To set the tooth play of a rack drive, a fitter pushes the gearbox's base plate sideways over its support by up to 2 mm either way before bolting it down; the drive weighs about 83 kg, so the push is some 200 N. This part, 150 a year, holds the push screw, an M10. The base plate is 19.5 mm thick and slides on the support's top face, and two M8 threads in the support stand 40 mm apart on a line 30 mm from the plate's edge and parallel to it.

The load is a hand-turned push of 200 N, and only while the mesh is set; afterwards the base plate's own bolts hold it. So the block can be as simple as a piece of bar: bright 20 mm square S235, sawn to 60 mm and blackened.

At 20 mm high, its middle is 10 mm above the support. The M10 thread through it meets the base plate's edge almost at half thickness, so the screw pushes the plate along and does not lift it. The 20 mm of thread is two diameters, which keeps the screw steady.

Two 9 mm holes go down through the block, 20 mm either side of the screw, and miss its thread. With the block's face 20 mm from the plate's edge, there is room for the full adjustment.

CAD program (CadQuery, mm):

```python
"""Adjuster block."""

import cadquery as cq

SIDES = (-1, 1)
ADJUSTER = 20
ADJUSTER_L = 60
ADJUSTER_SCREWS = 20
ADJUSTER_TAP = 10
CLEAR = {4: 4.5, 5: 5.5, 6: 6.6, 8: 9, 10: 11, 12: 13.5, 16: 17.5, 20: 22}

result = (
    cq.Workplane("XY")
    .box(ADJUSTER, ADJUSTER_L, ADJUSTER)
    .faces(">Z")
    .workplane(origin=(0, 0, 0))
    .pushPoints([(0, s * ADJUSTER_SCREWS) for s in SIDES])
    .hole(CLEAR[8])
    .faces(">X")
    .workplane(origin=(0, 0, 0))
    .hole(ADJUSTER_TAP)
)
```
